On one side of a spectrophotometer, this part carries the latch shaft and locates the exchangeable sample module both sideways and in height. Heights are from the bench plate, which has 4.5 mm holes 11 mm ahead of and behind the shaft: the 11.95 mm shaft crosses at 109 mm in an acetal bearing with M4 screws at 67 and 127 mm, and its hook, close beside the post, needs an M8 x 16 ball plunger at 93 mm and a 5 mm stop pin at 74 mm, 12.5 mm behind the shaft. In the docking plane, 17 mm ahead of the shaft, the module's 7.94 mm pin enters 14 mm at 79 mm, and its 13 mm collar and an 11 mm pad at 199 mm rest there while the hook pulls 80 N at shaft height; a hood wall stands 23 mm behind the shaft and its foot on the plate 18 mm behind it, and 1,000 are made a year.

Locating bore, seats and shaft support must agree with each other, so they share one piece, milled from 6061-T6 plate 18 mm thick. The thickness takes the 16 mm plunger and leaves 5 mm on each side of the pin's bore. That bore is reamed to 8 mm, for 0.06 mm of play, and is round because this post fixes the module in both directions.

The body is 34 mm deep, and its front face is the docking plane. Above it only a 12 mm deep tongue rises, to 207 mm, to carry the upper seat. Normally this takes 80 x 30/120 = 20 N. Even if a tilting module put all 80 N there, 63 mm above the shoulder, the stress would be 80 x 63/(18 x 12²/6) = 12 N/mm². An 8 mm radius eases the corner.

The shaft's hole is 13 mm, so the shaft touches only its bearing. The stop pin is pressed into a 4.98 mm hole. The module pin's bore ends 20 mm deep, which takes the 14 mm pin and stops 7 mm short of this hole. Run through all 34 mm, it would cut 1.5 mm into the hole, so a drill could wander there and the stop pin would lose some of its grip. Two M4 threads hold the foot.

The part in FreeCAD (millimetres):

```python
"""Latch post. It locates the module's pin in a round hole; the post on the other side (slotted = True) has a slot, which takes up the error in pitch.

x runs rearward from the shaft's axis and y up, with the bench plate at y = 36; the bearing's face is z = 0.
"""

import math
import FreeCAD as App
import Part
from FreeCAD import Vector

PITCH = {2: 0.4, 3: 0.5, 4: 0.7, 5: 0.8, 8: 1.25}
TIGHT = 0.02  # a pressed dowel's hole is reamed so much under its size
BASE_TOP = 36
FRONT_PANEL = 490
SHAFT_Y = 507
SHAFT_Z = 145
SHAFT_BORE = 12
POST_T = 18
DETENT_R = 16
PIN_Z = 115
PAD_Z = 235
PIN_SLOT = 10.4
BLOCK_SCREWS, HOOK_STOP = [(0, 103), (0, 163)], (12.5, 110)
POST = {"latch": (34, POST_T, 172, 22)}


def drill(shape, points, way, d, depth):
    """Holes from the points into the shape, along way."""
    return shape.cut([Part.makeCylinder(d / 2, depth, p, way) for p in points])


def tap(shape, points, way, m, depth):
    """A blind thread, drilled three pitches deeper."""
    shape = drill(shape, points, way, m, depth)
    return drill(shape, points, way, m - PITCH[m], depth + 3 * PITCH[m])


slotted = False

front = FRONT_PANEL - SHAFT_Y
w, t, top, pitch = POST["latch"]

# The post's outline, drawn on the hook's side; the docking plane is at x = front
inner = front + 12
r = 8
mid = r * (1 - math.sqrt(0.5))
p1 = Vector(front, BASE_TOP, -t)
p2 = Vector(w / 2, BASE_TOP, -t)
p3 = Vector(w / 2, top, -t)
p4 = Vector(inner + r, top, -t)
p5 = Vector(inner, top + r, -t)
p6 = Vector(inner, PAD_Z + 8, -t)
p7 = Vector(front, PAD_Z + 8, -t)
outline = Part.Wire([
    Part.makeLine(p1, p2),
    Part.makeLine(p2, p3),
    Part.makeLine(p3, p4),
    Part.Arc(p4, Vector(inner + mid, top + mid, -t), p5).toShape(),
    Part.makeLine(p5, p6),
    Part.makeLine(p6, p7),
    Part.makeLine(p7, p1),
])
part = Part.Face(outline).extrude(Vector(0, 0, t))

# Foot threads
part = tap(part, [Vector(s * pitch / 2, BASE_TOP, -t / 2) for s in (-1, 1)], Vector(0, 1, 0), 4, 10)

for d, points in ((SHAFT_BORE + 1, [(0, SHAFT_Z)]), (8, [(0, SHAFT_Z - DETENT_R)]), (5 - TIGHT, [HOOK_STOP]), (4, BLOCK_SCREWS)):
    part = drill(part, [Vector(x, y, 0) for x, y in points], Vector(0, 0, -1), d, POST_T)

mouth = Vector(front, PIN_Z, -POST_T / 2)
if slotted:
    half = (PIN_SLOT - 8) / 2
    part = drill(part, [mouth + Vector(0, 0, s * half) for s in (-1, 1)], Vector(1, 0, 0), 8, 15)
    part = part.cut(Part.makeBox(15, 8, 2 * half, mouth - Vector(0, 4, half)))
else:
    part = drill(part, [mouth], Vector(1, 0, 0), 8, 20)  # ends short of the stop pin's hole

result = part.removeSplitter()
Part.show(result)
```
